Two motors sit back to back at a multicopter boom's tip. Each needs its own bracket, so that one can be removed alone. Datum: the motor axis, and the seam plane midway between the motors.

The boom's end face is 27.5 mm inboard. It has a 17 mm pilot, 2 mm long, centred on the seam, and two M3 threads for this bracket, 4.5 mm either side and 12.5 mm from the seam.

The motor's plate lies 24 mm from the seam. Its M3 screws are 23 mm to each side of the motor axis, 4.25 mm inboard and outboard. Further inboard the plate has its own support against bending.

Motor screws go in from the seam side: four M3 on a 25 mm circle, diagonally, or four M4 on a 30 mm circle, in line with the boom and across. Three motor wires pass from the boom to the motor. Thrust is 40 N, torque 1.2 N m. 1,800 a year.

The bracket must join a small end face to a wide plate and still let a driver past. Two arms rise from a low core in a V, 56 mm across, and end in feet under the plate's screws. The middle stays open for wires and tools.

Its back is a 3 mm flange with two clearance holes and half of a 17.2 mm bore, which sits on the pilot. Thrust gives 40 N × 27.5 mm = 1.1 N m at that face, and the plate's own support shares it. The seam face stops 0.1 mm short, so two brackets never press on each other.

Four 5.7 mm holes pass M3 cap heads. For M4 screws there are windows in the arms, the wire slot and a scallop in the nose. The wire slot is 13 by 9 mm.

It is milled from 6061-T6 flat bar from above, below and both ends, and anodised. Blends of 5 and 8 mm lead the arms into the core.

CAD program (build123d, mm):

```python
"""Motor spider. One half of the X; z = 0 is the motor axis, y = 0 the seam.

It comes off with its plate after two screws along the boom and the two in the plate's tail, all clear of the motor.
A straight driver then reaches every motor screw from the seam: M3 through the four holes, M4 through windows, wire slot and scallop."""

import math
from build123d import *

M3, M3_CLEAR = 3, 3.2
SLIDE_PLAY = 0.1  # a side
TUBE_W, TUBE_H, TUBE_FACET, TUBE_R = 25, 36, 7, 3
MOTOR_GAP = 48
SEAT_W = 56
M3_CIRCLE = 25
BOOM_END = 29
PLUG_FLANGE_T = 1.5
PILOT_D = 17
SPIDER_FLANGE_T, SPIDER_NOSE, SPIDER_NOSE_W = 3, 13, 23
SPIDER_CORE_H, SPIDER_TROUGH_W, SPIDER_WAIST_H, SPIDER_R, SPIDER_SEAM = 19, 17, 14, 5, 0.2  # of both halves together
SPIDER_SCREWS = (9, 25)  # across and high
WIRE_CHANNEL_L, WIRE_SLOT = 8, (10.5, 23.5, 9)  # each motor's wires rise through its spider; from, to, width
ACCESS_D, SHAFT_HOLE_D = 5.7, 12  # for an M3 cap screw on its driver; under the motor's shaft
SCALLOP_R, SCALLOP_DEPTH = 8, 1.5  # in the nose, for the driver of the foremost M4 screw
ARM_W, ARM_FOOT_W, ARM_FOOT_T, ARM_BLEND, ARM_ROOT = 16, 8.5, 3, 8, 14
ARM_WINDOW_W, ARM_WINDOW, ARM_WINDOW_R = 8, (10, 20), 2.1
ARM_SCREWS = (8.5, 46)  # along and across
SPIDER_BACK = PLUG_FLANGE_T - BOOM_END
BOTH = (1, -1)


def polar(r, angle):
    return r * math.cos(math.radians(angle)), r * math.sin(math.radians(angle))


def grid(across, along):
    return [(i * across / 2, j * along / 2) for i in BOTH for j in BOTH]


def mirrored(half):
    """An outline from its right half."""
    return [*half, *((-x, *rest) for x, *rest in reversed(half))]


def facing(at, way):
    """A place whose z points that way: out of a drilled face, or toward a screw's head."""
    return Location(Plane(at, z_dir=way))


UP, DOWN = (0, 0, 1), (0, 0, -1)
MOTOR_M3_HOLES = [polar(M3_CIRCLE / 2, a) for a in range(45, 360, 90)]


def octagon_corners(w, h, facet):
    return mirrored([(w / 2 - facet, -h / 2), (w / 2, facet - h / 2), (w / 2, h / 2 - facet), (w / 2 - facet, h / 2)])


def grown_corners(w, h, facet, grow):
    return octagon_corners(w + 2 * grow, h + 2 * grow, facet + grow * (2 - math.sqrt(2)))


def tube_corners(grow=0.0):
    return grown_corners(TUBE_W, TUBE_H, TUBE_FACET, grow)


def outline(corners, radius=0.0):
    """A polygon with rounded corners; a corner given as x, y, r has its own radius."""
    points = [c[:2] for c in corners]
    if sum(a[0] * b[1] - b[0] * a[1] for a, b in zip(points, points[1:] + points[:1])) < 0:
        points.reverse()
    with BuildSketch() as sketch:
        Polygon(*points, align=None)
        for corner in corners:
            if r := corner[2] if len(corner) > 2 else radius:
                fillet(sketch.vertices().sort_by_distance(corner[:2])[0], r)
    return sketch.sketch


def bore_at(places, d, depth):
    """Cuts a hole into the piece being built, down from each place."""
    with Locations(*places):
        Cylinder(d / 2, depth, align=(Align.CENTER, Align.CENTER, Align.MAX), mode=Mode.SUBTRACT)


def spider_section():
    """The V of its two arms, seen along the boom."""
    return outline(mirrored([(TUBE_W / 2, SPIDER_SEAM / 2), (TUBE_W / 2, SPIDER_WAIST_H / 2, SPIDER_R), (SEAT_W / 2, MOTOR_GAP / 2 - ARM_FOOT_T), (SEAT_W / 2, MOTOR_GAP / 2),
                             (SEAT_W / 2 - ARM_FOOT_W, MOTOR_GAP / 2), (SPIDER_TROUGH_W / 2, SPIDER_CORE_H / 2, SPIDER_R)]))


def spider_flange():
    return outline(mirrored([(TUBE_W / 2, SPIDER_SEAM / 2, 0), *tube_corners()[2:4]]), TUBE_R)


def spider_plan(back=SPIDER_BACK):
    """The spider seen from above: x across, y along the boom from the motor axis."""
    with BuildSketch() as sketch:
        add(outline(mirrored([(TUBE_W / 2, back), (TUBE_W / 2, -ARM_W / 2, ARM_BLEND), (SEAT_W / 2, -ARM_W / 2), (SEAT_W / 2, ARM_W / 2),
                              (ARM_ROOT, ARM_W / 2, ARM_BLEND), (SPIDER_NOSE_W / 2, SPIDER_NOSE)])))
        with Locations((0, SPIDER_NOSE + SCALLOP_R - SCALLOP_DEPTH)):
            Circle(SCALLOP_R, mode=Mode.SUBTRACT)
    return sketch.sketch


def inboard_slot(near, far, width):
    """A slot on the boom's side of the motor axis; x runs out along the boom."""
    with BuildSketch() as sketch:
        with Locations((-(near + far) / 2, 0)):
            SlotOverall(far - near, width)
    return sketch.sketch


def spider_windows():
    with BuildSketch() as sketch:
        with GridLocations(sum(ARM_WINDOW), 0, 2, 1):
            RectangleRounded(ARM_WINDOW[1] - ARM_WINDOW[0], ARM_WINDOW_W, ARM_WINDOW_R)
    return sketch.sketch


seam = Plane((0, 0, 0), x_dir=UP, z_dir=(0, 1, 0))
with BuildPart() as spider:
    with BuildSketch(Plane.XY.offset(SPIDER_BACK + SPIDER_FLANGE_T)):
        add(spider_section())
    extrude(amount=SPIDER_NOSE - SPIDER_BACK - SPIDER_FLANGE_T)
    with BuildSketch(Plane.XZ):
        add(spider_plan())
    extrude(amount=MOTOR_GAP, both=True, mode=Mode.INTERSECT)
    with BuildSketch(Plane.XY.offset(SPIDER_BACK)):
        add(spider_flange())
    extrude(amount=SPIDER_FLANGE_T)
    with BuildSketch(Plane((0, SPIDER_WAIST_H / 2, 0), x_dir=(1, 0, 0), z_dir=(0, 1, 0))):
        add(spider_windows())
    extrude(amount=MOTOR_GAP / 2, mode=Mode.SUBTRACT)
    with BuildSketch(seam):
        add(inboard_slot(*WIRE_SLOT))
        Circle(SHAFT_HOLE_D / 2)
        with Locations(*MOTOR_M3_HOLES):
            Circle(ACCESS_D / 2)
    extrude(amount=MOTOR_GAP / 2, mode=Mode.SUBTRACT)
    bore_at([facing((0, 0, SPIDER_BACK), DOWN)], PILOT_D + 2 * SLIDE_PLAY, WIRE_CHANNEL_L)
    bore_at([facing((x, y, SPIDER_BACK), DOWN) for x, y in grid(*SPIDER_SCREWS) if y > 0], M3_CLEAR, SPIDER_FLANGE_T)
    bore_at([facing((x, MOTOR_GAP / 2, z), (0, 1, 0)) for z, x in grid(*ARM_SCREWS)], M3, MOTOR_GAP / 4)

result = spider.part
```
